Inside the lower end of a drone's tubular leg, 12 mm outside and 10 inside, a hard aluminium plunger of 6.9 mm slides up 12 mm at each landing, and this piece must guide it dry, in dust, for the life of the aircraft. Heights are from the tube's lower end: extended, the plunger's top stands at 18 mm and carries a spring, 6.6 mm across and 36 mm long, that needs a fixed seat above it and pushes with 10 to 33 N; a 2 mm cross pin passes through tube, guide and plunger at 6 mm; and a rubber ring on the plunger strikes the guide from below at the end of the stroke, when it has come up to 1.5 mm under the tube. An O-ring seals the plunger, so trapped air needs a way out; 1,000 guides are needed a year.

Acetal runs dry against aluminium and turns cleanly, so one turned sleeve serves as bearing, spring housing and end stop.

The bore is 7 mm, which gives the plunger 0.05 mm of play on each side and the spring 0.2. It runs 54 mm above the tube's end, where its floor seats the spring. With the plunger extended, 18.5 mm of it is guided, and the length grows as the foot is pushed in. A 1 mm vent through the 3 mm end lets the air escape, and a small chamfer at the mouth leads the O-ring in.

Outside, 9.8 mm slides into the tube with a wall of 1.4 mm left. A flange, 12 mm across and 1.5 mm thick, covers the tube's end: the rubber ring strikes it there, and the blow goes squarely into the tube. The cross pin's hole is reamed to 1.98 mm, so the pin also fixes the guide.

CAD program (CadQuery, mm):

```python
"""Leg guide. The leg tube's lower end lies at z = 20, and z runs up the leg."""

import cadquery as cq

PRESS = 0.02
LEG_D = 12
LEG_BORE = 10
LEG_Z = (20, 142)
GUIDE_Z, GUIDE_BORE, SPRING_Z = (18.5, 77), 7, (38, 74)
GUIDE_OUT = [(LEG_D, GUIDE_Z[0]), (LEG_D, LEG_Z[0]), (LEG_BORE - 0.2, LEG_Z[0]), (LEG_BORE - 0.2, GUIDE_Z[1] - 0.5), (LEG_BORE - 1.2, GUIDE_Z[1])]
GUIDE_MOUTH, GUIDE_VENT = [(GUIDE_BORE + 0.8, GUIDE_Z[0]), (GUIDE_BORE, GUIDE_Z[0] + 0.7)], 1
LEG_PIN = (2, 12)
LEG_PIN_Z = 26


def half_section(points):
    """The section of a round piece from (diameter, z)."""
    return cq.Workplane("XZ").polyline([(d / 2, z) for d, z in points]).close()


guide_in = [(GUIDE_VENT, GUIDE_Z[1]), (GUIDE_VENT, SPRING_Z[1]), (GUIDE_BORE, SPRING_Z[1]), *reversed(GUIDE_MOUTH)]
guide = half_section(GUIDE_OUT + guide_in).revolve(360, (0, 0, 0), (0, 1, 0))

leg_pin_hole = (
    cq.Workplane("XZ", origin=(0, 0, LEG_PIN_Z))
    .circle((LEG_PIN[0] - PRESS) / 2)
    .extrude(LEG_D / 2, both=True)
)

result = guide.cut(leg_pin_hole)
```
